A 3 mm pitch GT belt, 6 wide, comes from a 16-tooth motor pulley and must be slowed 4.125 times on this wheel, which then drives a pinion on the same shaft with 2.4 N m. With the top of the shaft's collar as zero (collar 16 across, 1 thick, below zero), the seat is a 12.54 knurl, a shim and the bearings begin at 2.7, their fixed housing, 34 across, begins at 3.7, the belt runs from 0.7 to 6.7, and the next belt's edge lies at -1.5. The drive reverses constantly indoors, the bearings should sit as near the second belt as possible, and 1,500 wheels are needed a year.

Sixteen teeth times 4.125 gives 66, a wheel 62.3 across. It is turned from 6061 pulley bar, which comes with finished teeth, so no gear cutting is needed; anodising protects the teeth from wear.

A plain wheel as wide as its belt would push the bearings up and lengthen the second belt's overhang. So the wheel is cupped: a recess, 44 across and 4.5 deep, lets the 34 mm bearing housing sink in with 5 mm all round and 1 mm below it. The hub is then only 2.7 long, and about 8 mm of rim stays under the teeth.

The bore is 12.5, pressed on the knurl with 0.04 of interference and clamped through the bearings. A recess of 16.4 x 1 underneath takes in the collar, so the wheel's lower face lies level with it and also guides the second belt's edge.

CAD program (FreeCAD, mm):

```python
"""Intermediate pulley. The top of the shaft's collar lies at z = -0.2, so heights here are 0.2 less than the brief's."""

import math
import FreeCAD as App
import Part
from FreeCAD import Vector

UP = Vector(0, 0, 1)
LEAD_IN = 0.5
BELT_PITCH = 3
BELT_LINE = 0.38
GROOVE_DEPTH, GROOVE_R, GROOVE_FLANK, TOOTH_TIP_R = 1.16, 0.85, 15, 0.25  # the 3GT pulley groove
ROLL_TEETH_1 = (16, 66, 97)
PULLEY_Z1 = -1.2
PULLEY_Z2 = 7
CUP_D = 44
PINION_BEARING_ZS = (3.5, 16)
PINION_SHIM = (12, 18, 1)
KNURL_D = 12.5
PINION_COLLAR = (16, 1)


def polar(r, angle, z=0):
    return Vector(r * math.cos(math.radians(angle)), r * math.sin(math.radians(angle)), z)


def tip_r(teeth):
    return teeth * BELT_PITCH / (2 * math.pi) - BELT_LINE


def chamfered(profile):
    """Points (r, z), where a third number breaks that corner."""
    points = []
    for before, here, after in zip(profile[-1:] + profile[:-1], profile, profile[1:] + profile[:1]):
        if len(here) == 2:
            points.append(here)
            continue
        for other in (before, after):
            share = here[2] / math.dist(here[:2], other[:2])
            points.append((here[0] + (other[0] - here[0]) * share, here[1] + (other[1] - here[1]) * share))
    return points


def section(profile):
    points = [Vector(r, 0, z) for r, z in chamfered(profile)]
    return Part.Face(Part.makePolygon(points + points[:1]))


def turned(profile):
    return section(profile).revolve(Vector(0, 0, 0), UP, 360)


def tooth_gaps(teeth, z, height):
    """The 3GT grooves of a pulley: a round bottom, flared flanks and rounded tips."""
    tip, flank, across = tip_r(teeth), polar(1, GROOVE_FLANK), polar(1, GROOVE_FLANK + 90)
    foot = Vector(tip - GROOVE_DEPTH + GROOVE_R, 0, 0) + across * GROOVE_R
    start, reach = foot + across * TOOTH_TIP_R, tip - TOOTH_TIP_R + 0.002
    centre = start + flank * (math.sqrt(reach ** 2 - start.dot(across) ** 2) - start.dot(flank))
    outward = Vector(centre).normalize()
    head, crest = centre - across * TOOTH_TIP_R, centre + outward * TOOTH_TIP_R
    middle = centre + (outward - across).normalize() * TOOTH_TIP_R
    outer = Vector(tip + 0.5, 0, 0)
    foot_2, head_2, middle_2, crest_2 = [Vector(p.x, -p.y, 0) for p in (foot, head, middle, crest)]
    outline = Part.Wire([
        Part.LineSegment(foot, head).toShape(),
        Part.Arc(head, middle, crest).toShape(),
        Part.LineSegment(crest, outer).toShape(),
        Part.LineSegment(outer, crest_2).toShape(),
        Part.Arc(crest_2, middle_2, head_2).toShape(),
        Part.LineSegment(head_2, foot_2).toShape(),
        Part.Arc(foot_2, Vector(tip - GROOVE_DEPTH, 0, 0), foot).toShape(),
    ])
    gap = Part.Face(outline).extrude(UP * height)
    gap.translate(UP * z)
    return [gap.rotated(Vector(0, 0, 0), UP, 360 * i / teeth) for i in range(teeth)]


WEB_Z = PINION_BEARING_ZS[0] - PINION_SHIM[2]
PINION_SEAT_Z, PINION_RECESS = PULLEY_Z1 + PINION_COLLAR[1], PINION_COLLAR[0] + 0.4
PINION_PULLEY_PROFILE = [(KNURL_D / 2, PINION_SEAT_Z, LEAD_IN), (PINION_RECESS / 2, PINION_SEAT_Z), (PINION_RECESS / 2, PULLEY_Z1), (tip_r(ROLL_TEETH_1[1]), PULLEY_Z1),
                         (tip_r(ROLL_TEETH_1[1]), PULLEY_Z2), (CUP_D / 2, PULLEY_Z2, LEAD_IN),
                         (CUP_D / 2, WEB_Z), (KNURL_D / 2, WEB_Z)]  # cupped, so that the lower bearing lies close to the second belt
profile = PINION_PULLEY_PROFILE
teeth = ROLL_TEETH_1[1]
z0 = PULLEY_Z1
z1 = PULLEY_Z2

part = turned(profile)
part = part.cut(tooth_gaps(teeth, z0, z1 - z0))

result = part
Part.show(result)
```
